A robot arm's shoulder servo has to be carried in front of its lifting box, on twelve brackets a year. From the upright shoulder axis, x outward, the box's face is at x = -80 with M4 threads at y ±11, z ±16 and a 12 mm cable hole in the middle; the servo is 58.5 × 33.5 × 44 mm high, its nose at x = 13.75, with M2.5 threads in both flanks at (x, z) = (-38, 12) and (-24, -12) and plugs on its tail that a finger must reach from below (from above on the right-hand boxes, where servo and bracket are mounted upside down). The arm's fork swings ±90° around the servo, so keep behind x = -18 and within 25 mm to each side; a caught arm brings 110 N upward at 430 mm from the axis, in sun and 40 °C.

The caught arm sizes this piece. I make it a box 42 mm wide and 60 mm high around the servo's tail, milled from aluminium 6061-T6. It weighs about 180 g.

A 22 mm window underneath lets a finger reach the plugs. At that section the moment is 110 N × 491 mm = 54 N m, and the stress about 5 MPa. Roof, floor and cheeks all go on to x = -19, still 1 mm clear of the swinging fork.

The 6 mm root plate takes four M4 screws and the cable. The servo slides into its pocket from the front and is held by two M2.5 screws a side, 28 mm apart. They only keep it in place. If they had to carry a caught arm, each would take about 0.9 kN, or some 90 MPa on a 4.1 mm cheek. A printed bracket would miss its load case there, by more than twice, as ASA yields near 40 MPa.

So the pocket is 44.1 mm high, and the servo bears on roof and floor over 25 mm before its screws touch their 2.9 mm holes. The moment there, 51 N m, puts 3 kN on each at a lever of 17 mm. It bends the 8 mm roof, and the cheeks beside it, to about 125 MPa, where the aluminium yields at 240; a 6 mm roof would come to about 220.

An 8 mm cutter leaves the pocket's corners round, so a 6 mm hole is drilled 27 mm deep into each, which clears the servo's edges. The model is in CadQuery.

```python
"""Shoulder bracket."""

import cadquery as cq

bevel_u = 50
shoulder_u = 130
big_servo = (58.5, 33.5, 44, 13.75, 26, 2.6, 22, 2.5)
bracket_w, bracket_h, bracket_root = 42, 60, 6  # milled from aluminium 6061-T6
pocket_r, relief_d, relief_len = 4, 6, 27  # the cutter leaves round corners; drilled reliefs clear the servo's edges
bracket_screws = [(y, z) for y in (-11, 11) for z in (-16, 16)]
big_servo_screws = [(-38, 12), (-24, -12)]
shoulder_window = (-61, 0)
shoulder_window_d = 22


def lead_in(plane, size, depth=0.8):
    """Eases the mouth of a rectangular pocket in a face that lies on the plane."""
    return (
        cq.Workplane(plane)
        .rect(size[0] + 2 * depth, size[1] + 2 * depth)
        .workplane(offset=-depth)
        .rect(*size)
        .loft()
    )


def both(half):
    return (-half, half)


def make_shoulder_bracket():
    """Its origin lies on the shoulder axis."""
    root, (_, width, height, *_) = bevel_u - shoulder_u, big_servo
    back = cq.Plane.named("YZ", origin=(root, 0, 0))
    front = cq.Plane.named("YZ", origin=(-19, 0, 0))

    body = cq.Workplane(back).rect(bracket_w, bracket_h).extrude(-19 - root).edges("|X").fillet(2)
    pocket = (
        cq.Workplane(front)
        .rect(width + 0.3, height + 0.1)  # the servo bears on roof and floor
        .extrude(root + bracket_root + 19)
        .edges("|X")
        .fillet(pocket_r)
    )
    reliefs = [(y, z) for y in both(width / 2 - 1.85) for z in both(height / 2 - 1.95)]  # 2 mm inside the pocket's walls

    return (
        body.cut(pocket)
        .cut(lead_in(front, (width + 0.3, height + 0.1)))
        .cut(cq.Workplane(front).pushPoints(reliefs).circle(relief_d / 2).extrude(-relief_len))
        .cut(cq.Workplane(back).pushPoints(bracket_screws).circle(4.5 / 2).extrude(bracket_root))
        .cut(cq.Workplane(back).circle(12 / 2).extrude(bracket_root))
        .cut(
            cq.Workplane("XY", origin=(*shoulder_window, -bracket_h / 2))
            .circle(shoulder_window_d / 2)
            .extrude(bracket_h / 2)
        )
        .cut(cq.Workplane("XZ").pushPoints(big_servo_screws).circle(2.9 / 2).extrude(bracket_w / 2, both=True))
    )


result = make_shoulder_bracket()
```
